- The load hook of a hand-operated rope puller.
- It hangs on a 10 mm pin (datum) between two plates 10 mm apart. Two 5 mm tubes cross that gap, 21.8 mm from the pin's centre.
- Pull: 8.9 kN in the bowl. There should be no general yielding at 1.5 times that.
- It takes bars and shackles of up to 15 mm.
- A sprung sheet latch closes the mouth. It turns on a 3 mm rivet and its end is 25.8 mm from the rivet's centre. Between its spring coils there are 2.9 mm for the hook.
- Users drag it over stones, and hold it in gloved hands.
- 50,000 a year.

A hook fails by opening, so it should be tough and deep in the back: 42CrMo4, drop forged, drilled, hardened and tempered, zinc plated and baked.

It is 9 mm thick, which leaves 0.5 mm each side between the plates. The eye has an 11 mm radius, so it swings clear of the tubes, and a 10.5 mm hole.

The bowl's 13 mm radius takes a 15 mm bar with room to turn. Beside the bowl the back is about 21 mm deep. Direct pull gives about 50 MPa there, and bending, raised by the curve, about 525 MPa at the inner edge. At 1.5 times the pull that is some 860 MPa, against a yield of about 900 MPa.

The forging parts on its flat middle plane, with 7 degrees of draft and edges rounded to 2.8 mm. A lug, 2.8 mm thick with a 3.2 mm hole, carries the latch so that its end lands on the inside of the hook's tip. The spring's coils leave the lug only 0.1 mm, which forging alone does not hold, so it is coined to 2.8 mm at most before it is drilled.

The model, in CadQuery:

```python
"""Running hook. The origin is the middle of the bowl, halfway through the thickness; the pin's centre is at x = 47.5, y = 4.5."""

from math import acos, atan2, cos, hypot, sin
import cadquery as cq

RIVET_PLAY = 0.2
SMALL_RIVET = 3
CLEVIS_HOLE = 10.5
HOOK_T, HOOK_DRAFT, HOOK_ROUND, BOWL_R, HOOK_TIP = 9, 7, 2.8, 13, (8, -22.5, 4.5)
RUNNING_HOOK = (47.5, 4.5, 11), (39, 22, -8), (0.5, 4.5, 30)
LUG_R, LUG_T, LUG_ROOT, LATCH_AT = 4.5, 2.8, (32, 3, 5.5), (28.5, -5.5)


def outline(*arcs):
    """A closed wire that runs anticlockwise over arcs (x, y, radius) and their common tangents; a negative radius is hollow."""
    runs = []
    for (x, y, r), (u, v, s) in zip(arcs, arcs[1:] + arcs[:1]):
        normal = atan2(v - y, u - x) - acos((r - s) / hypot(u - x, v - y))
        runs.append((
            (x + r * cos(normal), y + r * sin(normal)),
            (u + s * cos(normal), v + s * sin(normal)),
        ))
    wire = cq.Workplane("XY").moveTo(*runs[0][0])
    for (_, end), (following, _) in zip(runs, runs[1:] + runs[:1]):
        wire = wire.lineTo(*end).tangentArcPoint(following, relative=False)
    return wire.close()


def hook_forging(arcs):
    hook = (
        outline(*arcs, HOOK_TIP, (0, 0, -BOWL_R))
        .extrude(HOOK_T / 2, taper=HOOK_DRAFT)
        .faces(">Z").edges().fillet(HOOK_ROUND)
    )
    lug = outline((*LATCH_AT, LUG_R), LUG_ROOT).extrude(LUG_T / 2, taper=HOOK_DRAFT)
    return hook.union(lug).mirror("XY", union=True)


arcs = RUNNING_HOOK
eye_hole = CLEVIS_HOLE

eye = cq.Workplane("XY").center(*arcs[0][:2]).circle(eye_hole / 2).extrude(HOOK_T, both=True)
rivet_hole = (
    cq.Workplane("XY")
    .center(*LATCH_AT)
    .circle((SMALL_RIVET + RIVET_PLAY) / 2)
    .extrude(HOOK_T, both=True)
)

result = hook_forging(arcs).cut(eye).cut(rivet_hole)
```
